One-handed use is a selling point of this benchtop plasma cleaner, so its door gets a plain knob to pull. Please design it. Datum is the door's front face.

- Door: flat to 9 mm right of an M5 stud, which stands 10 mm out.
- Neighbour: the window's ring begins 80 mm to the left of the stud. Nothing else limits you.
- Force: the door opens with less than 20 N, against two magnets. Some people will also tug while vacuum still holds the door.
- Warmth: the door is metal and reaches about 55 °C after long runs, and users open it with bare hands.

It stands in a laboratory and gets wiped with isopropanol. We build 150 machines a year, one knob each, and have no money for a mould.

A knob on a 55 °C metal door should not pass that heat to the fingers. Acetal conducts several hundred times worse than aluminium and stands isopropanol. At 150 a year without a mould, it is turned from bar.

The shape gives fingers something to pull on. A neck 12 mm thick and 10 mm long flares to a head 21 mm across, so there is an edge of 4.5 mm to hook behind. The whole knob is 22 mm high. Neck, flare and front edge are rounded with 3 mm.

The M5 thread is 12 mm deep for a stud that stands out 10 mm. The knob therefore tightens against the door and not on the stud's end. Round the thread the neck has 3.5 mm of plastic.

Opening takes under 20 N. If someone tugs with 200 N at a door held by vacuum, the thread bears 200 / (π × 5 × 10 / 2) ≈ 2.5 MPa in shear, which acetal stands easily.

The model, in build123d:

```python
"""Door knob."""

from build123d import *

PITCH = {2.5: 0.45, 3: 0.5, 4: 0.7, 5: 0.8, 6: 1}
PULL_D = 21
PULL_H = 22
PULL_NECK_D = 12
PULL_NECK_H = 10
PULL_RIM = 6
PULL_THREAD_L = 12
CUT = Mode.SUBTRACT


def down(x, y, z, turn=0):
    return Location((x, y, z), (180, 0, turn))


def turned(*profile):
    """A solid of revolution about z, from points (diameter, z)."""
    with BuildPart() as solid:
        with BuildSketch(Plane.XZ):
            with BuildLine():
                Polyline(*[(d / 2, z) for d, z in profile], close=True)
            make_face()
        revolve(axis=Axis.Z)
    return solid.part


def core_hole(d, deep, pitch):
    """Diameter and depth of the hole for a tap; it goes 1.5 pitches further than the thread."""
    return round(d - pitch, 1), round(deep + 1.5 * pitch + 0.04, 1)


def tapped(d, deep, pitch=None, flat=False):
    """A blind tapped hole from z = 0 downward."""
    core, floor = core_hole(d, deep, pitch or PITCH[d])
    return turned((0, 0), (d, 0), (d, -deep), (core, -deep), (core, -floor), (0, -floor - (0 if flat else 0.3 * core)))


with BuildPart() as knob:
    add(turned((0, 0), (PULL_NECK_D, 0), (PULL_NECK_D, PULL_NECK_H), (PULL_D, PULL_H - PULL_RIM), (PULL_D, PULL_H), (0, PULL_H)))
    fillet(knob.edges().filter_by(GeomType.CIRCLE).filter_by_position(Axis.Z, 1, PULL_H), 3)
    with Locations(down(0, 0, 0)):
        add(tapped(5, PULL_THREAD_L), mode=CUT)

result = knob.part
```
